Two of these connect an 18650 cell in a small cleaning robot, one at each end: 400,000 a year.

Sizes in mm; x runs from the bay's end wall towards the cell, heights from the cell's axis.

- Mounting: a boss outside the bay, top at height 15, with a 2.6 tapping screw at x −4.3. A rib carries that top on to x −0.3.
- Way in: an opening in the bay's roof, x 0 to 4.4, 7.4 wide, between heights 10 and 12.
- Cell's end face: x 3.6, moving to 3.75 when a transit film is pulled out. A knock can shift it to anywhere from 3.1 to 4.4, where ribs stop the cell.
- The cell is pushed in from below, past the contact. There is free room to 9 below the axis.
- Force on the cell's axis: 2 to 3.5 N.
- Current: 1 A, with 2.8 A at switch-on.
- A 24 AWG wire is soldered on outside the bay.

A leaf spring that also carries the current does this in one piece. I stamp it from phosphor bronze strip, 0.4 x 7 mm, and nickel plate it.

A flat flange lies on the boss, with a 2.9 mm hole for the screw and a 1.3 mm eye for the wire. The strip then turns down by 83 degrees through the roof's opening. A second bend, of 37 degrees, makes a rounded knee that touches the cell on its axis. Below the knee a 4 mm tip slopes back towards the wall, so a cell coming from below pushes the leaf aside and doesn't catch on it.

The shape is drawn with the cell in place. Formed 3 degrees further out, the leaf has 0.8 mm of preload over its 15 mm. From the rib's end to the knee 16.6 mm of strip bends, so the stiffness is 3 x 110,000 x 0.037 / 16.6³ = 2.7 N/mm. That gives 2.2 N, but only 1.8 N with the film gone, which is 0.2 N too little. The leaf must therefore be formed 4 degrees out, which is 1.05 mm: 2.8 N, and 2.4 N with the film gone. The knee then springs out to 4.65, past the opening's edge at 4.4, so the contact is let down half a millimetre nearer the wall and moved out to its screw hole once the knee is through. On a cell that is knocked to 4.4 the knee stays, with 0.25 x 2.7 = 0.7 N. The bending stress is highest with the cell knocked to 3.1: 1.55 x 2.7 = 4.2 N, and 4.2 x 15 / 0.187 = 340 MPa, well within spring-hard bronze. Both these forces are outside the 2 to 3.5 N, but only during the knock: the spring that is pressed harder pushes the cell back.

CAD program (build123d, mm):

```python
"""Cell contact, drawn with the cell in place. The origin is on the boss's top at the bay's end wall, 15 above the cell's axis.
CELL_Z and CONTACT_Z are heights above the robot's sole."""

from math import cos, radians, sin
from build123d import *

def polar(radius, angle, centre=(0, 0)):
    return centre[0] + radius * cos(radians(angle)), centre[1] + radius * sin(radians(angle))


FINE_DRAFT = 0.5
SCREW_HOLE_D = 2.9
CELL_Z = 12
CONTACT_T, CONTACT_W, CONTACT_REACH, CONTACT_R, CONTACT_Z = 0.4, 7, 3.6, 1.5, 27
CONTACT_ANGLES = (83, 37)
CONTACT_TIP = 4
CONTACT_FLANGE, CONTACT_SCREW, CONTACT_EYE, EYE_D = 10.5, 4.3, 8.8, 1.3


def discs(d, z, *spots, bore=0):
    """Circles or rings at height z."""
    with BuildSketch(Plane.XY.offset(z)) as sketch:
        with Locations(*(spots or [(0, 0)])):
            Circle(d / 2)
            if bore:
                Circle(bore / 2, mode=Mode.SUBTRACT)
    return sketch.sketch


def drafted(sketch, z, angle=FINE_DRAFT):
    """The sketch extruded up or down to height z, narrowing by the mould's draft."""
    start = sketch.faces()[0].center().Z
    with BuildPart() as prism:
        for face in sketch.faces():
            with BuildPart() as one:
                extrude(face, amount=z - start, dir=(0, 0, 1))
                sides = [f for f in one.faces() if abs(f.normal_at().Z) < 0.01]
                draft(sides, Plane((0, 0, start), z_dir=(0, 0, z - start)), angle)
    return prism.part


def rise(sketch, z, angle=FINE_DRAFT, mode=Mode.ADD):
    """Extrudes the sketch to height z in the piece that is being built, with draft."""
    if angle:
        add(drafted(sketch, z, angle), mode=mode)
    else:
        extrude(sketch, amount=z - sketch.faces()[0].center().Z, dir=(0, 0, 1), mode=mode)


def cut(sketch, z, angle=0):
    rise(sketch, z, angle, Mode.SUBTRACT)


def bent_strip(start, heading, legs, angles, radius, thickness):
    """Section in XZ of a strip whose inside face runs from start through legs and clockwise bends."""
    inside, outside, at = [], [], start
    with BuildSketch(Plane.XZ) as sketch:
        with BuildLine():
            for leg, angle in zip(legs, (*angles, 0)):
                end = polar(leg, heading, at)
                inside.append(Line(at, end))
                outside.append(Line(polar(thickness, heading + 90, at), polar(thickness, heading + 90, end)))
                if angle:
                    centre = polar(radius, heading - 90, end)
                    CenterArc(centre, radius, heading + 90, -angle)
                    CenterArc(centre, radius + thickness, heading + 90, -angle)
                    heading -= angle
                    at = polar(radius, heading + 90, centre)
            Line(inside[0] @ 0, outside[0] @ 0)
            Line(inside[-1] @ 1, outside[-1] @ 1)
        make_face()
    return sketch.sketch


def contact_legs():
    """Straight lengths of a contact: flange, leaf and tip, so that its knee meets the cell's axis."""
    leaf = (CONTACT_Z - CELL_Z - CONTACT_R) / sin(radians(CONTACT_ANGLES[0]))
    return CONTACT_FLANGE + CONTACT_REACH - CONTACT_T - CONTACT_R - leaf * cos(radians(CONTACT_ANGLES[0])), leaf, CONTACT_TIP


with BuildPart() as contact:
    extrude(bent_strip((-CONTACT_FLANGE, 0), 0, contact_legs(), CONTACT_ANGLES, CONTACT_R, CONTACT_T), amount=CONTACT_W / 2, both=True)
    cut(discs(SCREW_HOLE_D, 0, (-CONTACT_SCREW, 0)), CONTACT_T)
    cut(discs(EYE_D, 0, (-CONTACT_EYE, 0)), CONTACT_T)

result = contact.part
```
